- The central deck of a small quadcopter. It lies on four arms and carries the electronics.
- Datum: frame centre, x forward, y left, in mm.
- Arms below: M3 screws come up through them at (±20, ±24.5) and (±12, ±6.5). They reach 3.5 mm above the arms and must find threads here.
- Four M3 studs stand up at (±15.25, ±15.25) to hold circuit boards. Arms slide out underneath, so nothing of the studs may project below.
- Four posts, 5 mm across, stand at (−31, ±12) and (−70.5, ±13), each with an M3 screw from below.
- A video transmitter takes M2 screws from below, on a 20 mm square centred at (−50.5, 0).
- Load: 25 N upward at an arm's end, 147 mm from the centre. The arm levers on this plate's edge with about 135 N.
- Outdoor use, frequent crashes; 1,500 a year.

Everything mates on flat faces, so this is a flat plate, routed from 2.5 mm phenolic laminate. The sheet is cheap, and it insulates the electronics above.

Threads cut in laminate would strip, so the eight arm positions have 4.2 mm holes for knurled M3 broaching nuts. With a 1 mm head above the plate and a 2 mm shank in it, such a nut gives the screw 3 mm of thread.

The four stud holes are countersunk from below to 6.9 mm at 90°. A 6.72 mm screw head then lies 0.09 mm under the face, and the arms slide past. The cone takes 1.85 mm of the thickness and leaves a 0.65 mm land.

Posts get 3.2 mm clearance holes and the transmitter 2.2 mm ones. The outline, about 100 × 61 mm, spreads over the arm roots and narrows to a tail under the posts. Windows in the tail save mass.

The part in build123d (millimetres):

```python
"""Main plate."""

from build123d import *

ROTORS = {"rear right": (-1, -1), "front right": (1, -1), "front left": (1, 1), "rear left": (-1, 1)}
LOWER_T = 2.5
M2_CLEAR, M3_CLEAR = 2.2, 3.2
SUNK_HEAD_D, SUNK_BY = 6.72, 0.09  # ISO 10642 M3; the heads lie under the main plate's face, so the arms slide out past them
COUNTERSINK_D = SUNK_HEAD_D + 2 * SUNK_BY
PRESS_NUT_HOLE = 4.2
REAR_POSTS = [(-31, 12), (-70.5, 13)]
OUTER_BOLT = (20, 24.5)
INNER_BOLT = (12, 6.5)
STACK = 30.5  # standard 30.5 mm flight stack
VTX_X, VTX_PITCH = -50.5, 20  # standard 20 mm transmitter pattern
MAIN_EDGE = [(16.5, 0, 6), (26, 21, 10), (24, 32, 4.5), (0, 21.5, 35), (-21, 31.3, 5), (-37, 15.5, 22), (-62, 15.5, 20), (-74.5, 17.5, 3.5), (-74.5, 0, 0)]
MAIN_WINDOWS = [[(-69, 0, 5), (-64, 7, 2), (-50, 0, 1)], [(-35, 0, 0), (-35, 7, 1.5), (-24, 0, 1.5)]]
MAIN_VENT = [(-55, 8, 1), (-49, 3.5, 1.5), (-41, 3.5, 1), (-45, 8, 1.5)]


def both_sides(points):
    return [(x, side * y) for x, y in points for side in (-1, 1)]


def four_corners(x, y):
    return [(i * x, j * y) for i, j in ROTORS.values()]


def flipped(corners):
    return [(x, -y, r) for x, y, r in reversed(corners)]


def whole(half):
    """The outline of which the left half is given."""
    return [c for c in half if c[1] or c[2]] + flipped(half[1:-1])


def outline(corners, plane=Plane.XY):
    with BuildSketch(plane) as sketch:
        with BuildLine():
            FilletPolyline([c[:2] for c in corners], radius=[c[2] for c in corners], close=True)
        make_face()
    return sketch.sketch


ARM_BOLTS = four_corners(*OUTER_BOLT) + four_corners(*INNER_BOLT)
STACK_HOLES = four_corners(STACK / 2, STACK / 2)
VTX_HOLES = [(VTX_X + x, y) for x, y in four_corners(VTX_PITCH / 2, VTX_PITCH / 2)]

with BuildPart() as plate:
    extrude(outline(whole(MAIN_EDGE)), LOWER_T, dir=(0, 0, 1))
    for window in (*map(whole, MAIN_WINDOWS), MAIN_VENT, flipped(MAIN_VENT)):
        extrude(outline(window), LOWER_T, both=True, mode=Mode.SUBTRACT)
    with Locations(ARM_BOLTS):
        Hole(PRESS_NUT_HOLE / 2)
    with Locations(both_sides(REAR_POSTS)):
        Hole(M3_CLEAR / 2)
    with Locations([Pos(x, y) * Rot(X=180) for x, y in STACK_HOLES]):
        CounterSinkHole(M3_CLEAR / 2, COUNTERSINK_D / 2, counter_sink_angle=90)
    with Locations(VTX_HOLES):
        Hole(M2_CLEAR / 2)

result = plate.part
```
